A hardened 1.5 mm gear pin needs a firm seat in a glass-filled nylon moulding; design that seat. Take the moulding's face as z = 0 and the pin's axis as centre, z toward the gear.

The moulding has a boss 5.2 mm across with a hole 2.96 mm in diameter and 1.8 mm deep, its mouth chamfered by 0.25 mm. The end of a greased, turning gear lies at z = 0.4 mm and may drift against your part. It needs 0.1 mm of room to run.

The pin pushes sideways with up to about 120 N when the drive stalls. It must stand without noticeable play, yet go in by hand, from the gear's side. Each product takes three, so we need 90,000 a year.

Pressed straight into nylon, the pin would bear with 120 / (1.5 x 1.6) = 50 MPa. A 3 mm body of the same length halves that to 25 MPa.

Free-cutting brass suits a small part turned and knurled on the bar in these numbers. The body is 0.04 mm larger than its hole, and its 1.6 mm length leaves 0.2 mm below for displaced material. A 0.1 mm chamfer leads it in.

The flange, 4 mm across and 0.3 mm thick, sets the depth and gives the gear a metal face to run on. It leaves exactly the 0.1 mm asked for.

The bore is reamed to a 1.5 H7 fit, nominally 1.505 mm, which is snug without a press. Its mouth opens to 1.85 mm so that the pin finds it by hand.

The model, in CadQuery:

```python
"""Pin insert."""

import cadquery as cq

BREAK = 0.1
BORE_MOUTH = 1.85
INSERT_D, INSERT_L, INSERT_BORE, INSERT_FLANGE_D, INSERT_FLANGE_T = 3, 1.6, 1.505, 4, 0.3  # the bore is 1.5 H7


def make_pin_insert():
    """Knurled brass bush; its flange lies on z = 0."""
    return (
        cq.Workplane("XZ")
        .polyline([
            (INSERT_BORE / 2, -INSERT_L), (INSERT_D / 2 - BREAK, -INSERT_L), (INSERT_D / 2, BREAK - INSERT_L), (INSERT_D / 2, 0),
            (INSERT_FLANGE_D / 2, 0), (INSERT_FLANGE_D / 2, INSERT_FLANGE_T),
            (BORE_MOUTH / 2, INSERT_FLANGE_T), (INSERT_BORE / 2, INSERT_FLANGE_T - (BORE_MOUTH - INSERT_BORE) / 2),
        ])
        .close()
        .revolve(360, (0, 0, 0), (0, 1, 0))
    )


result = make_pin_insert()
```
